- Closes one end of a gas burner tube and carries that end above the floor of a fire pan.
- Datum: pan floor, directly below the tube's end face; x points away from the tube.
- Tube: 25 mm outside, 1.5 mm wall, stainless, axis 28 mm above the floor.
- Floor fixing: an M5 shoulder screw at x 16, on the tube's centreline. Shoulder 7 mm across and 1.6 mm high, head 11 mm.
- The tube reaches 400 °C, and its end then moves 2.5 mm outward; it must not be held back.
- The end must be gas-tight.
- Rain and lava rock all round.
- Two per table, 1,000 a year.

One bent strip can be both lid and leg. It is laser cut from 1.2 mm 304 sheet, which welds to the stainless tube, and has a single bend.

The upright is 32 mm wide with a round head centred on the tube. That leaves a 3.5 mm rim outside the tube for a weld all round.

The foot is 28 mm long. Its slot, 13.5 × 7.5 mm, lets the 7 mm shoulder travel 3.25 mm either way, more than the 2.5 mm of growth. The shoulder is 0.4 mm higher than the sheet is thick, so the screw can be tight while the foot still slides. The screw's head overlaps the slot by 1.75 mm on each side and keeps the burner down. The slot starts 6 mm beyond the bend, so folding doesn't distort it.

The model, in FreeCAD:

```python
"""Burner bracket. Shuts one end of the tube and carries it; the foot slides under a shoulder screw as the hot tube grows."""

import FreeCAD as App
import Part
from FreeCAD import Vector

T = 1.2
BEND_R = 2
TUBE_UP = 28
BRACKET_W, BRACKET_FOOT, BRACKET_SCREW = 32, 28, 16
SHOULDER_D = 7
GROWTH = 3
BRACKET_SLOT = (SHOULDER_D + 0.5 + 2 * GROWTH, SHOULDER_D + 0.5)


def edges_at(shape, point):
    return [e for e in shape.Edges if e.CenterOfMass.distanceToPoint(point) < 1e-4]


profile = [(0, 0), (BRACKET_FOOT, 0), (BRACKET_FOOT, T), (T, T), (T, TUBE_UP), (0, TUBE_UP), (0, 0)]
wire = Part.makePolygon([Vector(x, -BRACKET_W / 2, z) for x, z in profile])
bracket = Part.Face(wire).extrude(Vector(0, BRACKET_W, 0))
bracket = bracket.makeFillet(BEND_R, edges_at(bracket, Vector(T, 0, T)))
bracket = bracket.makeFillet(BEND_R + T, edges_at(bracket, Vector(0, 0, 0)))

# upper half of the disc, standing on the bracket
r = BRACKET_W / 2
left, top, right = Vector(0, -r, TUBE_UP), Vector(0, 0, TUBE_UP + r), Vector(0, r, TUBE_UP)
disc_wire = Part.Wire([
    Part.Arc(left, top, right).toShape(),
    Part.LineSegment(right, left).toShape(),
])
disc = Part.Face(disc_wire).extrude(Vector(T, 0, 0))

length, width = BRACKET_SLOT
r = width / 2
x1 = BRACKET_SCREW - (length - width) / 2
x2 = BRACKET_SCREW + (length - width) / 2
slot_wire = Part.Wire([
    Part.LineSegment(Vector(x1, -r, 0), Vector(x2, -r, 0)).toShape(),
    Part.Arc(Vector(x2, -r, 0), Vector(x2 + r, 0, 0), Vector(x2, r, 0)).toShape(),
    Part.LineSegment(Vector(x2, r, 0), Vector(x1, r, 0)).toShape(),
    Part.Arc(Vector(x1, r, 0), Vector(x1 - r, 0, 0), Vector(x1, -r, 0)).toShape(),
])
slot = Part.Face(slot_wire).extrude(Vector(0, 0, T))

result = bracket.fuse(disc).cut(slot).removeSplitter()
Part.show(result)
```
